When a robot mower is picked up, its front casters drop and the switches above them stop the blades. This part holds one switch over its caster's swivel axis.

Heights are from the deck's top face, on that axis:
- a 6 mm magnet on the caster's stem, its top at 19 with the machine on the ground; it drops 12 when lifted and turns with the stem
- the stem's nut, 16 mm across flats, reaching up to 12.4
- switch: a block 12 × 22 mm and 26 long, 12 mm of it fore and aft, with an M4 thread in its upper end; its lower face must sit 4 mm above the magnet
- two M5 screws through the deck, 25 mm fore and aft of the axis

The switch lets go once the gap grows by 3 mm, so the height must stay true under vibration. Damp, with clippings about. 2,000 a year.

The switch's lower face belongs at 19 + 4 = 23 mm, and the switch is 26 long, so it hangs from a ceiling at 49 mm. A bridge over the stem does that: two legs, a top and two feet on the screws.

Glass-filled nylon is stiff enough to hold the gap, doesn't rust and doesn't disturb the magnet. The wall is 4 mm and the bridge 16 mm wide at the deck, enough for the screw heads; the 22 mm switch stands out a little on each side. With the switch hung from the middle of the top, both legs share its shaking.

Inside, the legs stand 12 mm from the axis at the top and nearly 13 at the deck. The nut's corners sweep 9.2 mm, so it turns with more than 3 mm to spare. The feet end 32 mm out, 7 mm beyond the screws. The legs splay by 1 degree, so the bridge lifts straight off a plain core, and the open sides let clippings fall out.

CAD program (CadQuery, mm):

```python
"""Sensor bracket. It holds the lift switch above the magnet on a caster's stem."""

import math
import cadquery as cq

DROP = 12
DRAFT = 1
SHEET = 3
DOUBLER_T = 8
DECK_Z = 190
DECK_TOP = DECK_Z + SHEET
MAGNET_T = 3
MAGNET_GAP = 4
SENSOR_H = 26
SOCKET_PCD = 50
FORK_TOP = 111
SOCKET_TOP = DECK_Z - DOUBLER_T
STEM_SHOULDER = SOCKET_TOP + DROP - FORK_TOP
STEM_OUT = [(5.9, -3, 0.3), (5.9, 0), (20, 0, 0.5), (20, 7, 0.5), (8.25, 7), (8.25, 12, 0.3), (5.98, 12), (5.98, STEM_SHOULDER, 0.3), (5, STEM_SHOULDER), (5, STEM_SHOULDER + 15, 1)]  # it slides in its bearings
STEM_TOP = FORK_TOP + STEM_OUT[-1][1]
BRACKET_H, BRACKET_T, BRACKET_W, BRACKET_LEG = STEM_TOP + MAGNET_T + MAGNET_GAP + SENSOR_H - DECK_TOP, 4, 16, 12


def tan(degrees):
    return math.tan(math.radians(degrees))


def both(points):
    """A right half, from the middle round to the middle, with its mirror image."""
    return points + [(-u, v) for u, v in points[::-1]]


leg, foot, top = BRACKET_LEG, SOCKET_PCD / 2 + 7, BRACKET_H + BRACKET_T
splay = BRACKET_H * tan(DRAFT)

body = (
    cq.Workplane("YZ")
    .polyline(both([(foot + 1, 0), (foot + 1, BRACKET_T), (leg + BRACKET_T + splay, BRACKET_T), (leg + BRACKET_T, top)]))
    .close()
    .extrude(BRACKET_W, both=True)
    .edges("|X and >Z")
    .fillet(5)
    .edges("|X")
    .edges(cq.selectors.BoxSelector((-1, -foot, BRACKET_T - 1), (1, foot, BRACKET_T + 1)))
    .fillet(2)
)
inside = (
    cq.Workplane("YZ")
    .polyline(both([(leg + splay, -1), (leg, BRACKET_H)]))
    .close()
    .extrude(BRACKET_W, both=True)
    .edges("|X and >Z")
    .fillet(2)
)
drafted = cq.Workplane("XY").rect(BRACKET_W, 2 * foot).extrude(top + 1, taper=DRAFT)
foot_holes = (
    cq.Workplane("XY")
    .pushPoints([(0, SOCKET_PCD / 2), (0, -SOCKET_PCD / 2)])
    .circle(5.5 / 2)
    .extrude(12, both=True)
)
top_hole = cq.Workplane("XY").workplane(offset=top).circle(4.5 / 2).extrude(12, both=True)

result = body.cut(inside).intersect(drafted).cut(foot_holes).cut(top_hole)
```
